The upper run of a rubber track rests on rollers above a long steel channel, and each roller's fixed axle is held at both ends by one of these. The axle's end is tapped M12 and bears on the bracket's inner face through a 40 mm shoulder. The bracket is joined to the outside of the channel's 6 mm side wall; that wall has a notch 124 mm wide around the axle (open ahead at the foremost roller), whose floor lies 29 to 31 mm below the axis. The track presses on a roller with up to 3.5 kN, half to each end, and its inner face runs 55 mm above the axis, over the bracket. Mud and branches get in. Each machine has 12, so 1,440 are made a year.

Half of 3.5 kN is a light load, so this can be a flat laser-cut plate of 8 mm S235, with a single 13.5 mm hole for the M12 bolt. The bolt clamps the axle's end against it. At about 40 kN of preload and a friction of 0.15, the joint holds 6 kN against 1.8 before the bolt is loaded sideways.

The outline follows the notch. Two wings reach 66 mm to each side of the axis, 4 mm past the notch's edges, and the foot goes down to 72 mm, so over 40 mm of its height lies on the channel's wall and can be welded round. The top is a plain arc that ends 34 mm above the axis, 21 mm below the track. Both faces are alike, so one cut part serves either end of every axle.

The model, in build123d:

```python
"""Roller bracket."""

from functools import cache
from math import acos, atan2, cos, degrees, dist, radians, sin
from build123d import *

CLEAR = {3: 3.2, 5: 5.5, 6: 6.6, 8: 9, 10: 11, 12: 13.5, 14: 16, 16: 17.5, 20: 22}  # clearance holes
axle_screw = 12
bracket_t = 8


def polar(r, angle, about=(0, 0)):
    return (about[0] + r * cos(radians(angle)), about[1] + r * sin(radians(angle)))


def heading(a, b):
    return degrees(atan2(b[1] - a[1], b[0] - a[0]))


def closed(runs):
    """A wire of arcs (start, middle, end) and corners (point,), joined by straight lines."""
    edges = []
    for run, following in zip(runs, runs[1:] + runs[:1]):
        if len(run) == 3:
            edges.append(Edge.make_three_point_arc(*run))
        if (Vector(run[-1]) - Vector(following[0])).length > 1e-6:
            edges.append(Edge.make_line(run[-1], following[0]))
    return Wire(edges)


def fill(wire, mode):
    face = Face(wire)
    add(face if face.normal_at().Z > 0 else -face, mode=mode)


def taut(wheels, grow=0):
    """A band drawn anticlockwise round circles (x, y, r); a negative r lies outside the band."""
    wheels = [(x, y, r + grow) for x, y, r in wheels]
    normals = [heading(a, b) - degrees(acos((a[2] - b[2]) / dist(a[:2], b[:2]))) for a, b in zip(wheels, wheels[1:] + wheels[:1])]
    runs = []
    for k, (x, y, r) in enumerate(wheels):
        start, sweep = normals[k - 1], (normals[k] - normals[k - 1]) % 360 - 360 * (r < 0)
        runs.append(tuple(polar(r, start + sweep * part, (x, y)) for part in ((0, 0.5, 1) if r else (0,))))
    return closed(runs)


def lobes(wheels, grow=0, mode=Mode.ADD):
    fill(taut(wheels, grow), mode)


def holes(places, d, mode=Mode.SUBTRACT):
    with Locations(*places):
        Circle(d / 2, mode=mode)


@cache
def make_roller_bracket():
    with BuildPart() as bracket:
        with BuildSketch(Plane.XZ):
            lobes([(0, 8, 26), (-58, -30, 8), (0, -58, 14), (58, -30, 8)])
            holes([(0, 0)], CLEAR[axle_screw])
        extrude(amount=bracket_t / 2, both=True)
    return bracket.part


result = make_roller_bracket()
```
